Liquid CO2 passes from a metering valve into a dryer's pressure chamber through this short tube, at 5 g/s and about 60 bar; it stays open to the chamber and is to hold 207 bar. Both ends enter twin-ferrule sockets for 3.2 mm tube, 12 mm deep and open downward: with the floor of the valve's socket as datum, the chamber's is 40.7 mm to the left, 9.8 mm to the rear and 13 mm higher. The chamber's lagging is a cylinder of 98 mm radius about an upright axis 97 mm left and 95 mm to the rear, and a 1.5 mm capillary hangs 15.7 mm left and 16.5 mm to the rear; alcohol can reach the tube from the chamber, and 40 are made a year.

Two sockets that both open downward call for a U, which is pushed up into both at once from below. I run its floor straight between them, 27 mm under the datum. That drop is 12 mm in the socket, 5.5 mm of straight tube below it and the 9.5 mm bend, so the ferrules grip round, unbent tube.

On this line the tube clears the lagging by 2.5 mm and the capillary by 10 mm.

The wall is 0.7 mm. At 207 bar it sees 20.7 x 3.2 / (2 x 0.7) = 47 MPa, against about 200 MPa at yield. The 1.8 mm bore passes 5 g/s, or some 6 ml/s, at about 2.5 m/s.

Annealed 316L resists alcohol and CO2 and is soft enough for the ferrules to bite. The bend stretches its outside by 1.6 / 9.5 = 17%, which annealed tube takes easily. The price of the U is about 0.25 ml that cannot drain.

CAD program (build123d, mm):

```python
"""Chamber fill tube."""

import math
from build123d import *

UP, DOWN, LEFT, RIGHT, FRONT, REAR = (0, 0, 1), (0, 0, -1), (-1, 0, 0), (1, 0, 0), (0, -1, 0), (0, 1, 0)
ORIGIN = (0, 0, 0)
SIDES = (-1, 1)


def at(origin, z=UP, x=None):
    """The place of a piece whose own z and x point along z and x."""
    return Location(Plane(origin, x_dir=x, z_dir=z))


def polar(radius, angle, z=0):
    return (radius * math.cos(math.radians(angle)), radius * math.sin(math.radians(angle)), z)


def radial(radius, angle, z):
    """A place on an upright cylinder: z outward, x downward."""
    return at(polar(radius, angle, z), polar(1, angle), DOWN)


def point(place, x=0, y=0, z=0):
    return tuple(round(v, 4) for v in (place * Pos(x, y, z)).position)


FRAME_X = 203
PANEL_T = 2
HOOD_Y = 370
HOOD_T = 12
DECK_Z = 927
SLOPE, FOOT_Y = 34, -8
SERVICE_Z, INLET_Y, COOL_EXHAUST_Y, VENT_EXHAUST_Y = 855, 52, 204, 298
SAFETY_X, SAFETY_Z = (-168, 105, 140), 902  # rear outlets of the bursting disc, the relief valve and the condenser's relief
DECK_Y = -190
DECK_T = 5
DECK = Pos(0, DECK_Y, DECK_Z)
METERING_X, METERING_PITCH = 158, 95
METERING_OUTLET_Z = -27
METERING_BODY = 30
METERING_INLET_Z = -56
METERING = [DECK * at((METERING_X, k * METERING_PITCH, -DECK_T), UP, LEFT) for k in (-1, 0, 1)]  # fill, bleed, purge
CONSOLE = Pos(0, FOOT_Y, DECK_Z) * Rot(SLOPE, 0, 0)
GAUGE_X = 131
GAUGE_Y = 121
GAUGE_DEPTH = 30
GAUGE_STEM = 24
BEZEL_GAP = 1.3
GAUGES = [CONSOLE * Pos(x * GAUGE_X, GAUGE_Y, BEZEL_GAP) for x in SIDES]
CHAMBER_X = -38
CHAMBER_H = 76
CHAMBER = DECK * Pos(CHAMBER_X, 0)
OUTLET_X = 21
PORT_Z = -19
PORT_FACE = 87
FILL_ANGLE = 300
DISC_ANGLE = 136
RELIEF_ANGLE = 46
FILL_FACE, FILL_SWIRL = 85, 20  # the inlet is slanted, so that the liquid circles the holder
FILL_PORT = at(polar(FILL_FACE, FILL_ANGLE, PORT_Z), polar(1, FILL_ANGLE + FILL_SWIRL), DOWN)
CHILL_X = 34
CHILL_Z = -62
CHILL_FACE = 72
ADAPTER_L = 20  # brings the passage's elbows out to where they can turn
UNDERSIDE = CHAMBER * Pos(0, 0, -CHAMBER_H)
DISC, RELIEF = [CHAMBER * radial(PORT_FACE, angle, PORT_Z) for angle in (DISC_ANGLE, RELIEF_ANGLE)]
DISC_L = 40
TUBE_D, BIG_TUBE_D = 3.2, 6  # 1/8 inch and 6 mm tube
TUBE_WALL, TUBE_BEND = {TUBE_D: 0.7, BIG_TUBE_D: 1}, {TUBE_D: 9.5, BIG_TUBE_D: 15}
SOCKET = {TUBE_D: 12, BIG_TUBE_D: 15}
SOCKET_FLOOR = 10
ELBOW_REACH = 18
INLINE_L, TEE_L, TEE_BRANCH, STUB_L = 36, 30, 14, 23
RELIEF_L = 54
VALVE_RAIL_Y = 250
VALVE_RAIL_Z = 852
SOLENOID_X = (-112, 60, CHAMBER_X - OUTLET_X, CHAMBER_X + OUTLET_X)  # cool, fill, bleed, purge
SOLENOID_L = 36
SOLENOID_PORT_Z = 12
SOLENOIDS = [Pos(x, VALVE_RAIL_Y, VALVE_RAIL_Z) for x in SOLENOID_X]
PORT_PLATE_X = 180
INLET_BARREL = 8  # the filter's bulkhead reaches this far behind the port plate
CONDENSER_H = 182
CONDENSER_Z = 570
CONDENSER_TOP_H = 12
CONDENSER_BOTTOM_H = 33
SUMP_SEAT = 8
COUPLING_L = 16
COUPLING_PROUD = 6
CONDENSER_X, CONDENSER_Y = 118, -274
CONDENSER = Pos(CONDENSER_X, CONDENSER_Y, CONDENSER_Z)
CONDENSER_LID = CONDENSER * Pos(0, 0, CONDENSER_H + CONDENSER_TOP_H)
CONDENSER_INLETS, CONDENSER_SAFETY, CONDENSER_VENT = ((-18, 14), (-2, -24)), (12, 14), (42, 0)  # bleed and purge come in
DRAIN_Y = -222
DRAIN_VALVE_Z = 474
DRAIN_BODY = 32
DRAIN_VALVE = at((FRAME_X - PANEL_T, DRAIN_Y, DRAIN_VALVE_Z), RIGHT, DOWN)
FILL_ELBOW = CHAMBER * FILL_PORT
STUBS = [DISC * Pos(0, 0, DISC_L), RELIEF * Pos(0, 0, RELIEF_L)]
UNIONS = [place * Pos(0, 0, STUB_L) for place in STUBS]  # they pull off their stubs without turning, and disc holder and relief valve then unscrew under the deck
CHILL_INLET, CHILL_OUTLET = [CHAMBER * at((s * CHILL_X, CHILL_FACE, CHILL_Z), REAR, DOWN) for s in SIDES]
CHILL_ELBOWS = [place * Pos(0, 0, ADAPTER_L) for place in (CHILL_INLET, CHILL_OUTLET)]
FLOOR_OUTLETS = [UNDERSIDE * at((s * OUTLET_X, 0, 0), DOWN) for s in SIDES]
METERING_OUTLETS = [place * at((METERING_BODY / 2, 0, METERING_OUTLET_Z), RIGHT, DOWN) for place in METERING]
GAUGE_TEE = METERING_OUTLETS[0] * Pos(0, 0, INLINE_L)  # behind the fill's check valve, where only clean CO2 enters the gauge's tube
METERING_ELBOWS = [GAUGE_TEE * Pos(0, 0, TEE_L), METERING_OUTLETS[1] * Pos(0, 0, INLINE_L)]
SOLENOID_OUTLETS = [place * at((0, -SOLENOID_L / 2, SOLENOID_PORT_Z), FRONT, DOWN) for place in SOLENOIDS]
CHECKS = [*METERING_OUTLETS[:2], SOLENOID_OUTLETS[3]]  # the purge's lies ahead of its needle, where the CO2 is still liquid
SOLENOID_ELBOWS = [*SOLENOID_OUTLETS[:3], CHECKS[2] * Pos(0, 0, INLINE_L)]
SOLENOID_INLETS = [place * at((0, SOLENOID_L / 2, SOLENOID_PORT_Z), REAR, DOWN) for place in SOLENOIDS]
SOLENOID_FEEDS = [place * Pos(0, 0, z) for place, z in zip(SOLENOID_INLETS, (0, TEE_L, INLINE_L, INLINE_L))]
BULKHEADS = [at((PORT_PLATE_X, y, SERVICE_Z), LEFT, DOWN) for y in (INLET_Y, COOL_EXHAUST_Y, VENT_EXHAUST_Y)]
INLET_ELBOW = BULKHEADS[0] * Pos(0, 0, INLET_BARREL)
SAFETY_OUTLETS = [at((x, HOOD_Y - HOOD_T, SAFETY_Z), FRONT, DOWN) for x in SAFETY_X]
COUPLINGS = [
    *[CONDENSER_LID * Pos(*xy, COUPLING_PROUD) for xy in (*CONDENSER_INLETS, CONDENSER_SAFETY, CONDENSER_VENT)],
    CONDENSER * at((0, 0, SUMP_SEAT - CONDENSER_BOTTOM_H - COUPLING_L), DOWN),
]
CONDENSER_RELIEF = COUPLINGS[2]
CONDENSER_PORTS = [*COUPLINGS[:2], CONDENSER_RELIEF * Pos(0, 0, INLINE_L)]
SUMP_PORTS = [COUPLINGS[4], DRAIN_VALVE * at((0, 0, -DRAIN_BODY), DOWN)]


def socket(place, reach=ELBOW_REACH):
    """The floor of an elbow's tube socket."""
    return point(place, SOCKET_FLOOR, 0, reach)


def tube_run(start, end, z, *turns):
    """Corners of a tube that leaves both sockets upright and runs at height z; each turn gives the new x or y."""
    corners = [start, (start[0], start[1], z)]
    for axis, value in turns:
        x, y, _ = corners[-1]
        corners.append((value, y, z) if axis == "x" else (x, value, z))
    return [*corners, (end[0], end[1], z), end]


LEVEL = (858, 847, 836, 827, 821, 815, 809)
FEED, LEAVE, CHILL, METERED, SAFETY = ([socket(p) for p in places] for places in (SOLENOID_FEEDS, SOLENOID_ELBOWS, CHILL_ELBOWS, METERING_ELBOWS, SAFETY_OUTLETS))
NEEDLE = [point(place, z=METERING_INLET_Z + SOCKET[TUBE_D]) for place in METERING]
FLOOR, TRAP, SUMP = ([point(p, z=SOCKET_FLOOR) for p in places] for places in (FLOOR_OUTLETS, CONDENSER_PORTS, SUMP_PORTS))
SUPPLY_TEE = socket(SOLENOID_INLETS[1], TEE_BRANCH)
GAUGE_SOCKET, GAUGE_KNEE = [point(GAUGES[0], z=-GAUGE_DEPTH - GAUGE_STEM + z) for z in (SOCKET[TUBE_D], -16)]
GAUGE_BRANCH, GAUGE_LANE_X = socket(GAUGE_TEE, TEE_BRANCH), 40
TUBES = {
    "Condenser relief tube": tube_run(TRAP[2], SAFETY[2], LEVEL[0]),
    "Chamber fill tube": tube_run(METERED[0], socket(FILL_ELBOW), LEVEL[0]),
    "Bleed exhaust tube": tube_run(METERED[1], TRAP[0], LEVEL[1]),
    "Purge exhaust tube": [*[point(METERING_OUTLETS[2], z=z) for z in (SOCKET_FLOOR, 46)], (*TRAP[1][:2], LEVEL[3]), TRAP[1]],  # dry ice from the needle falls to the condenser past no valve or elbow
    "Relief tube": tube_run(socket(UNIONS[1], SOCKET_FLOOR), SAFETY[1], LEVEL[2]),
    "Disc tube": tube_run(socket(UNIONS[0], SOCKET_FLOOR), SAFETY[0], LEVEL[2]),
    "Gauge tube": [GAUGE_BRANCH, *[(*xy, LEVEL[2]) for xy in (GAUGE_BRANCH[:2], (GAUGE_LANE_X, GAUGE_KNEE[1]), GAUGE_KNEE[:2])], GAUGE_KNEE, GAUGE_SOCKET],
    "Purge tube": tube_run(LEAVE[3], NEEDLE[2], LEVEL[3], ("x", 140), ("y", -20)),
    "Bleed tube": tube_run(LEAVE[2], NEEDLE[1], LEVEL[3], ("y", 150), ("x", 130), ("y", NEEDLE[1][1])),
    "Link tube": tube_run(FEED[1], FEED[0], LEVEL[3], ("x", FEED[0][0])),
    "Fill tube": tube_run(LEAVE[1], NEEDLE[0], LEVEL[4], ("y", -240), ("x", METERING_X)),
    "Cool tube": tube_run(LEAVE[0], CHILL[0], LEVEL[4], ("y", -30), ("x", CHILL[0][0])),
    "Supply tube": tube_run(socket(INLET_ELBOW), SUPPLY_TEE, LEVEL[5], ("x", 110), ("y", SUPPLY_TEE[1])),
    "Bleed feed tube": tube_run(FLOOR[0], FEED[2], LEVEL[6]),
    "Purge feed tube": tube_run(FLOOR[1], FEED[3], LEVEL[6]),
    "Cool exhaust tube": tube_run(CHILL[1], socket(BULKHEADS[1]), LEVEL[6], ("y", COOL_EXHAUST_Y)),
    "Sump tube": [SUMP[0], (CONDENSER_X, CONDENSER_Y, DRAIN_VALVE_Z), (CONDENSER_X, DRAIN_Y, DRAIN_VALVE_Z), SUMP[1]],
}
BIG_TUBES = ("Condenser relief tube", "Bleed exhaust tube", "Purge exhaust tube", "Relief tube", "Disc tube", "Sump tube")
TUBE_SIZE = {name: BIG_TUBE_D if name in BIG_TUBES else TUBE_D for name in TUBES}


def pipe(corners, d, inside, radius):
    """A bent tube or hose, its origin at the first corner."""
    corners = [Vector(corner) - Vector(corners[0]) for corner in corners]
    with BuildPart() as part:
        with BuildLine() as path:
            FilletPolyline(*corners, radius=radius)
        with BuildSketch(Plane(ORIGIN, z_dir=corners[1])):
            Circle(d / 2)
            Circle(inside / 2, mode=Mode.SUBTRACT)
        sweep(path=path.wire())
    return part.part


name = "Chamber fill tube"

d = TUBE_SIZE[name]

result = pipe(TUBES[name], d, d - 2 * TUBE_WALL[d], TUBE_BEND[d])
```
